On top of a robot's outer arm the user finds a brake button, a signal socket and two air connections. Design the plate that holds them.

It lies flush in a recess of the plastic shell, 58.4 × 40.4 mm at its floor, 1.5 mm deep, corners 3.7 mm; its sides lean out by 25°. From the recess's centre, M3 standoffs lie at (±24.5, ±15). Behind the plate the shell leaves a window of 43 × 26 mm free for the nuts. The plugs also pass a window of 43 × 25 mm in the sheet metal that carries the standoffs.

To be held:
- button and socket: 12 mm barrels, 14 mm heads, nuts 14 mm across flats
- two air unions: 8 mm barrels, 10 mm hexagons

Hands press the button and pull on plugs and tubes daily. Dry indoor air; 500 plates a year.

Daily handling would wear paint off round the button and the plugs, so the plate is bare stainless 304, laser cut and tumbled. It is 1.5 mm thick, which brings it flush with the shell, and 58 × 40 mm, which leaves 0.2 mm all round at the recess's floor and 0.9 mm at the surface.

The nuts of all four fittings must lie within the 43 × 26 mm window. Button and socket sit on the centre line at x −13.5 and 2, which leaves 1.5 mm between their 14 mm heads. Their nuts measure 16.2 mm over the corners, more than the 15.5 mm between centres, so two corners must not meet. With a flat of the button's nut toward the socket, the socket's nut clears it at any angle, by at least 0.4 mm (15.5 − 8.1 − 7). The air unions share the other end at (15, ±7), with 14 mm between centres for their 10 mm hexagons.

Barrel holes are 12.2 and 8.2 mm, 0.2 mm over the barrels. The four 3.4 mm screw holes lie outside the window, so the screws clamp shell and plate against the standoffs, and pulls on plugs go into those rather than into the plastic.

The part in CadQuery (millimetres):

```python
"""User panel."""

import cadquery as cq

CLEAR = {2: 2.4, 3: 3.4, 4: 4.5, 5: 5.5, 6: 6.6, 8: 9}
PANEL_L = 58
PANEL_W = 40
PANEL_T = 1.5
PANEL_SCREWS = [(x, y) for x in (-24.5, 24.5) for y in (-15, 15)]
PANEL_BUTTON, PANEL_SOCKET, PANEL_UNIONS = (-13.5, 0), (2, 0), [(15, -7), (15, 7)]
BARREL_D = 12
UNION_D = 8

panel = (
    cq.Workplane("XY")
    .box(PANEL_L, PANEL_W, PANEL_T, centered=(True, True, False))
    .edges("|Z")
    .fillet(3.5)
)
for places, diameter in ((PANEL_SCREWS, CLEAR[3]), ([PANEL_BUTTON, PANEL_SOCKET], BARREL_D + 0.2), (PANEL_UNIONS, UNION_D + 0.2)):
    panel = (
        panel.faces(">Z")
        .workplane(origin=(0, 0, PANEL_T))
        .pushPoints(places)
        .hole(diameter)
    )

result = panel
```
